The rotating cage of a tourbillon carries its escapement on one side, and two posts on the other side must balance it. They also hold up the cage's ring. Each should weigh 25 to 30 mg, with its weight centred 5.5 mm from the cage's axis.

Heights are from the back of the cage's base. The base is aluminium, 0.6 mm thick, with a 0.99 mm hole for each post. The ring's underside must sit at 1.75. The ring is 0.4 mm thick and has a 0.99 mm hole too; it has to come off for service and go back in the same place. An M0.6 screw, 1.2 mm long under its head, enters from the ring's top.

The balance wheel, 4.5 mm in radius, turns from height 1.9 upwards. Two posts per watch, 200 a year.

Weight sets the thickness. In nickel silver, at 8.7 mg/mm³, a body 1.85 mm across and 1.15 high brings the post to 3.2 × 8.7 = 28 mg. In titanium it would have to be 2.6 mm across.

The foot is 1.0 mm thick and 0.6 long, pressed 0.01 mm tight into the base. The body's shoulder carries the ring at 1.75. Above it a spigot of 0.98 mm locates the ring with 0.01 mm of play, so that the ring lifts off and returns to its place. The spigot is 0.35 mm long, 0.05 less than the ring's thickness, so the screw clamps the ring and not the post.

The M0.6 thread runs right through, and leaves 0.19 mm of wall in the spigot. Foot and spigot are turned in one chucking and so stay in line.

CAD program (CadQuery, mm):

```python
"""Poising post. The back of the cage's base is at z = 0.85, so every level here is 0.85 more than the height in the brief."""

import cadquery as cq

TIGHT = 0.01
FINE = 0.01
CAGE_SCREW_D = 0.6
BASE_Z = (0.85, 1.45)
RING_Z = (2.6, 3.0)
POISE_D = 1.85
POST_SEAT = 0.99

d = POISE_D
shoulder = RING_Z[0]

result = (
    cq.Workplane("XY", origin=(0, 0, BASE_Z[0]))
    .circle((POST_SEAT + TIGHT) / 2)
    .extrude(BASE_Z[1] - BASE_Z[0])
    .faces(">Z")
    .workplane()
    .circle(d / 2)
    .extrude(shoulder - BASE_Z[1])
    .faces(">Z")
    .workplane()
    .circle((POST_SEAT - FINE) / 2)
    .extrude(RING_Z[1] - 0.05 - shoulder)
    .faces(">Z")
    .workplane()
    .hole(CAGE_SCREW_D)
)
```
